One hollow stud holds a desk lamp's base together and carries the wires up into the lowest joint. Take the joint's lower end face as datum.

- Above it, the joint has an M13 x 1 hole, 8.5 mm deep, of which 7 mm is to be engaged.
- Below it lie 55.8 mm of clamped pieces with 13.2 mm holes, then a 1 mm lock washer and an M12 x 1 nut 10.8 mm high, tightened to 15 N m. The stud may reach 75 mm below the datum.
- A fixed 4 mm dowel points at the axis 36.8 mm below the datum. Its tip is 5.1 mm from the axis. It must stop the stud turning, and it is already in place when the stud comes down from above.
- Two leads of 2.4 mm run through side by side, and no edge may cut them.

The arms put up to 2.5 N m of bending on it. Dry room, 1,500 a year.

The nut's 15 N m gives about 15 / (0.2 x 0.012) = 6.2 kN, so I turn the stud from free-cutting steel 11SMnPb30 and zinc plate it. A 7 mm bore passes the two leads and leaves a thick wall. At the root of the M12 thread about 51 mm² remains, so the pull is about 120 MPa.

The stud is 76.6 mm long. The lower 20 mm is 12 mm across for the nut, and the rest is 13 mm. The tail ends 2 mm below the nut.

A keyway 4.2 mm wide is milled from the tail end upward. Because it is open at the bottom, the stud slides down over the dowel. Its floor is 5 mm from the axis, which lets the dowel reach 1.4 mm into the stud and leaves 1.5 mm of wall over the bore.

Both mouths of the bore are countersunk, to 9 mm below and 10.4 mm above, so the leads meet no sharp corner.

The part in CadQuery (millimetres):

```python
"""Nipple, standing on its tail end at z = 0; the joint's lower end face, the brief's datum, is at z = 69.6.

crown_z, key_z, seat_z, nut_z and nipple_z are heights above the table instead.
"""

import cadquery as cq

crown_z = 75
shell_t = 0.8
collar_h = 6
tail_d = 12
tail_length = 20
dowel_d = 4
key_z = 45
keyway_w = 4.2
keyway_floor = 5
seat_z = 26
lock_t, m12_nut_h = 1, 10.8  # the heights of lock washer and nut
nut_z = seat_z - lock_t - m12_nut_h
nipple_z = nut_z - 2
neck_thread = 13
engaged = 7
thread_lead = 0.6
lead_bore, funnel_d, mouth_d = 7, 10.4, 9  # the leads' bore and its countersunk mouths, above and below
nipple_length = crown_z + shell_t + collar_h + engaged - nipple_z
keyway_length = key_z + dowel_d - nipple_z


def turned(*points):
    """A round piece from the corners of its half section, as radius and height."""
    return cq.Workplane("XZ").polyline(points).close().revolve(360, (0, 0), (0, 1))


def threaded_end(d, bore):  # the section of a chamfered end, from its bore outward
    return [(bore / 2, 0), (d / 2 - thread_lead, 0), (d / 2, thread_lead)]


def sunk_end(d, mouth):  # the same, with the leads' bore countersunk
    return [(lead_bore / 2, (mouth - lead_bore) / 2), *threaded_end(d, mouth)]


stud = turned(*sunk_end(tail_d, mouth_d), (tail_d / 2, tail_length), (neck_thread / 2, tail_length),
              *[(r, nipple_length - z) for r, z in reversed(sunk_end(neck_thread, funnel_d))])
keyway = (
    cq.Workplane("YZ")
    .workplane(offset=-keyway_floor)
    .slot2D(2 * keyway_length + keyway_w, keyway_w, 90)
    .extrude(-tail_d)
)

result = stud.cut(keyway)
```
